At the end of each arm of a spraying drone, this piece joins a 35 mm tube to the motor stack above it, the spray nozzle below and a lamp at the tip. From the rotor's axis, with x outward and z up from the tube's axis: the tube ends at x 22; the stack's flat base, 57 mm wide, lies at z 23 with M4 screws at x ±20, y ±24; a 4 mm dowel enters the tube's top at x 8, and a cable hole of 25 mm lies at x -34. The nozzle holder is a fork with a 10 mm gap, open at the top, and M3 bolts at x ±9, z -26; its cheeks reach up to z -21.5 and its floor lies at z -32. The lamp needs a 35.2 mm round seat, 8 mm deep beyond the tube. Lift is 150 N and motor torque 6 N m at most. The depot removes nozzles often, and the motor must stay put when it does. 1,800 a year.

Tube seat, flat saddle and ears all run along the arm, so one section can hold them. I extrude it in 6063-T6 and saw it into 82 mm lengths; 1,800 pieces use about 150 m of profile a year, and each is then drilled, slit and anodised.

The ring is 40 mm outside with a 35.2 mm bore, and it runs 8 mm past the tube to seat the lamp. A 4 mm saddle stands on a 28 mm web, which leaves room under its edges for the screw heads. Below, two ears make up the 10 mm that the nozzle's fork straddles, parted by a 2 mm slit.

Three cross cuts divide the lower part into four bands, each with its own M3 bolt. Taking off the nozzle frees two bands, and the other two still grip the tube. The dowel, pressed into the top, fixes position and direction.

The part in CadQuery (millimetres):

```python
"""Pod clamp."""

import math

import cadquery as cq

CLEAR = {3: 3.4, 4: 4.5, 5: 5.5}   # clearance holes, ISO 273
TUBE_D = 35
LEAD_IN = 0.5
CLAMP_X, CLAMP_D, CLAMP_BORE = (-52, 30), 40, TUBE_D + 0.2
SADDLE_W, SADDLE_Z, SADDLE_T, SADDLE_WEB = 57, 23, 4, 28
EAR_W, EAR_Z, SLIT = 10, -31, 2
PINCH_X, STALK_BOLT_X, PINCH_Z = (-44, -27), (-9, 9), -26
BAND_X, BAND_TOP = (-36, -18, 0), 4
POD_SCREWS = [(x, y) for x in (-20, 20) for y in (-24, 24)]
HARNESS_X, HARNESS_HOLE, POD_PIN_X, POD_PIN_D = -34, 25, 8, 4      # the cable's plug, 20 x 10 mm, passes through the hole and its 1 mm rubber sleeve
DOWEL_FIT = 0.02


def across(x):
    """Square to X: sketch coordinates are y and z."""
    return cq.Workplane("YZ", origin=(x, 0, 0))


def clamp_section(plane):
    r = CLAMP_D / 2
    ear, web, saddle = EAR_W / 2, SADDLE_WEB / 2, SADDLE_W / 2
    ear_root = -math.sqrt(r**2 - ear**2)
    web_root = math.sqrt(r**2 - web**2)
    under = SADDLE_Z - SADDLE_T
    return (
        plane.moveTo(ear, EAR_Z)
        .lineTo(ear, ear_root)
        .threePointArc((r, 0), (web, web_root))
        .lineTo(web, under)
        .lineTo(saddle, under)
        .lineTo(saddle, SADDLE_Z)
        .lineTo(-saddle, SADDLE_Z)
        .lineTo(-saddle, under)
        .lineTo(-web, under)
        .lineTo(-web, web_root)
        .threePointArc((-r, 0), (-ear, ear_root))
        .lineTo(-ear, EAR_Z)
        .close()
    )


length = CLAMP_X[1] - CLAMP_X[0]
clamp = (
    clamp_section(across(CLAMP_X[0]))
    .extrude(length)
    .edges("|X")
    .fillet(0.6)
    .cut(across(CLAMP_X[0]).circle(CLAMP_BORE / 2).extrude(length))
)
# radii on the end face: corner fillets, bore, outside
clamp = clamp.faces("<X").edges(cq.selectors.RadiusNthSelector(1)).chamfer(LEAD_IN)

clamp = clamp.cut(across(CLAMP_X[0]).center(0, EAR_Z / 2).rect(SLIT, -EAR_Z).extrude(length))

# each band grips by its own bolt
clamp = clamp.cut(
    cq.Workplane("XY", origin=(0, 0, EAR_Z))
    .pushPoints([(x, 0) for x in BAND_X])
    .rect(SLIT, SADDLE_W)
    .extrude(BAND_TOP - EAR_Z)
)

clamp = clamp.cut(
    cq.Workplane("XZ")
    .pushPoints([(x, PINCH_Z) for x in PINCH_X + STALK_BOLT_X])
    .circle(CLEAR[3] / 2)
    .extrude(EAR_W, both=True)
)

for d, spots in (
    (CLEAR[4], POD_SCREWS),
    (HARNESS_HOLE, [(HARNESS_X, 0)]),
    (POD_PIN_D - DOWEL_FIT, [(POD_PIN_X, 0)]),
):
    clamp = clamp.cut(cq.Workplane("XY").pushPoints(spots).circle(d / 2).extrude(SADDLE_Z))

result = clamp
```
